- Closes the upper end of a microscope's body tube and guides the drawtube, which slides 33 mm, turns freely and must stay where it is left at any tilt.
- Datum: the tube's end face, on the optical axis. The tube is 49.5 mm outside, with a seat of 46.5 mm bored 15 mm deep.
- The drawtube is 32 mm in diameter. With the head on it, it weighs less than 15 N.
- A hard felt ring, 31 x 35 x 5 mm, is to supply the drag.
- An M3 screw comes in radially from the back, 9 mm below the datum, and ends 18.3 mm from the axis. It also holds the tube to its slide.
- At the bottom of the drawtube's travel, two claws under the head land on this part.
- Weight this high makes the stand easier to topple.
- Dry room, visible brasswork, 300 a year.

The ring has to guide, brake and anchor, so it is a flange with a long sleeve below. It is turned from brass, relieved by milling, and lacquered.

- The bore is 32.08 mm, which leaves 0.04 mm round the drawtube. The guide is 17.4 mm long from end to end, so the tall head cannot lean far.
- The felt sits in a groove 35 mm across and 5 mm high. Its 31 mm bore grips the 32 mm drawtube by 0.5 mm all round and takes up the clearance.
- A 52 mm bead rests on the tube's end, and a 46.46 mm spigot centres it.
- Only the first 3 mm of that spigot is a full disc. Below, it is cut back to a sleeve 37 mm across and one lug 9 mm wide. This takes away about 6 cm³, or 50 g.
- The lug gives the M3 screw 4.9 mm of thread, and the screw stops short of the drawtube.
- A flat step 3.4 mm high takes the head's claws, so they do not strike the rounded bead.

CAD program (FreeCAD, mm):

```python
"""Top ring."""

import math

import FreeCAD as App
import Part
from FreeCAD import Vector

PLAY = 0.04
LEAD_IN = 0.3
TUBE_D = 49.5
TUBE_L = 80
TUBE_SEAT = 46.5
BEAD_D = 52
BEAD_T = 2.2
TUBE_SCREWS = (5, TUBE_L - 9)
DRAW_D = 32
TOP_STEP, TOP_SPIGOT, FELT_Z, FELT_H, FELT_D = 3.4, 3, -4, 5, 35
SLEEVE_R, LUG_W = 18.5, 9
Y = Vector(0, 1, 0)


def lead_in(r, end, way):
    """Corners of the chamfer on a spigot that points up (1) or down (-1), from its end face to its side."""
    return [Vector(r - LEAD_IN, 0, end), Vector(r, 0, end - way * LEAD_IN)]


def bead(r, top, bottom, below):
    """Edges of a round bead, on the way down a profile that goes on at radius below."""
    edge = 0.45 * (top - bottom)
    mid = edge * (1 - math.sqrt(0.5))
    a, b = Vector(r - edge, 0, top), Vector(r, 0, top - edge)
    c, d = Vector(r, 0, bottom + edge), Vector(r - edge, 0, bottom)
    return [
        Part.Arc(a, Vector(r - mid, 0, top - mid), b).toShape(),
        Part.LineSegment(b, c).toShape(),
        Part.Arc(c, Vector(r - mid, 0, bottom + mid), d).toShape(),
        Part.LineSegment(d, Vector(below, 0, bottom)).toShape(),
    ]


def blend(r, side, radius):
    """Points of the arc that rounds the corner in which the lug leaves a ring of radius r."""
    x = LUG_W / 2 + radius
    centre = Vector(side * x, math.sqrt((r + radius) ** 2 - x ** 2), 0)
    start = centre - Vector(side * radius, 0, 0)
    end = centre * (r / (r + radius))
    middle = centre + ((start + end) * 0.5 - centre).normalize() * radius
    return start, middle, end


seat, bore = (TUBE_SEAT - PLAY) / 2, DRAW_D / 2 + PLAY
bead_edges = bead(BEAD_D / 2, BEAD_T, 0, seat)
side = Part.makePolygon([
    Vector(seat, 0, 0),
    *lead_in(seat, -14, -1)[::-1],
    Vector(bore, 0, -14),
    Vector(bore, 0, TOP_STEP),
    Vector(20, 0, TOP_STEP),
    Vector(20.8, 0, BEAD_T),
    Vector(BEAD_D / 2 - 0.45 * BEAD_T, 0, BEAD_T),
])
profile = Part.Face(Part.Wire(side.Edges + bead_edges))
ring = profile.revolve(Vector(0, 0, 0), Vector(0, 0, 1), 360)

# lightened down to the sleeve and a lug for the tube screw
right, right_mid, right_end = blend(SLEEVE_R, 1, 4.2)
left, left_mid, left_end = blend(SLEEVE_R, -1, 4.2)
lug = Part.makePolygon([left, Vector(-LUG_W / 2, TUBE_D, 0), Vector(LUG_W / 2, TUBE_D, 0), right])
sleeve = Part.Face(Part.Wire(lug.Edges + [
    Part.Arc(right, right_mid, right_end).toShape(),
    Part.Arc(right_end, Vector(0, -SLEEVE_R, 0), left_end).toShape(),
    Part.Arc(left_end, left_mid, left).toShape(),
]))
sleeve.translate(Vector(0, 0, -TOP_SPIGOT - 14))
waste = Part.makeCylinder(TUBE_D / 2, 14, Vector(0, 0, -TOP_SPIGOT - 14))
waste = waste.cut(sleeve.extrude(Vector(0, 0, 14)))
ring = ring.cut(waste)

ring = ring.cut(Part.makeCylinder(FELT_D / 2, FELT_H, Vector(0, 0, FELT_Z)))
ring = ring.cut(Part.makeCylinder(3 / 2, 8 + 1, Vector(0, seat + 1, TUBE_SCREWS[1] - TUBE_L), -Y))

result = ring.removeSplitter()
Part.show(result)
```
